Behind a stacker's moving mast, a wall closes the front of the body, and six hoses and cables up to 14 mm thick must pass through it as they hang in loops to the mast. Measured from the centreline (left negative) and up from the ground, it stands on the floor plate at 225.4 mm between side panels whose inner faces are at ±417 mm, and two inner walls at ±294 to ±310 and a thin partition at -106 to -109 meet its back up to 898 mm; the lines hang at -265 to -135, 26 mm apart, sink to about 270 mm and end at clamps 700 mm high on a bulkhead behind. An 80 kg battery stands 4 mm behind the wall right of the partition and may lean on it in a 2 m/s² stop; 300 walls a year, indoors.

The battery's push is only 80 x 2 = 160 N, so strength doesn't set the thickness. The wall has to hold side panels, inner walls and floor square while they are welded. I use 7.94 mm S355, 834 mm wide and 673 mm high, which reaches every neighbour with a plain straight edge.

The lines need one opening. Six separate slots would leave narrow bars for the loops to rub on as they swing back and forth. The window runs from -285 to -115 mm across, about 15 mm clear of the outermost lines, and stops short of the partition, so the lines can't stray to the battery.

It starts at 250 mm, below the loops' lowest point. It ends at 725 mm, so the bulkhead's clamps can be reached through it from the front. The corners have a 25 mm radius, round which a push-on rubber edge strip bends without kinking. Laser cutting gives all this in one pass, flat.

The model, in CadQuery:

```python
"""Front wall, drawn lying flat: x runs to the right from the centreline, y up from the ground, and z through the thickness to the rear."""

import cadquery as cq

T8 = 7.94
T25 = 25.4
LEG_H = 150
LEG_LOW = 50
LEG_TOP = LEG_LOW + LEG_H
BODY_Y = 425
FLANK_IN, FLOOR_Z = BODY_Y - T8, LEG_TOP + T25
WALL_TOP = 898
WELL_WINDOW = (-285, -115, 250, 725)


def oblong(x0, x1, y0, y1, t, r=0):
    """A plate between the given sides; r rounds its corners."""
    body = cq.Workplane("XY").box(x1 - x0, y1 - y0, t, centered=False).translate((x0, y0, 0))
    return body.edges("|Z").fillet(r) if r else body


wall = oblong(-FLANK_IN, FLANK_IN, FLOOR_Z, WALL_TOP, T8)
result = wall.cut(oblong(*WELL_WINDOW, T8, 25))
```
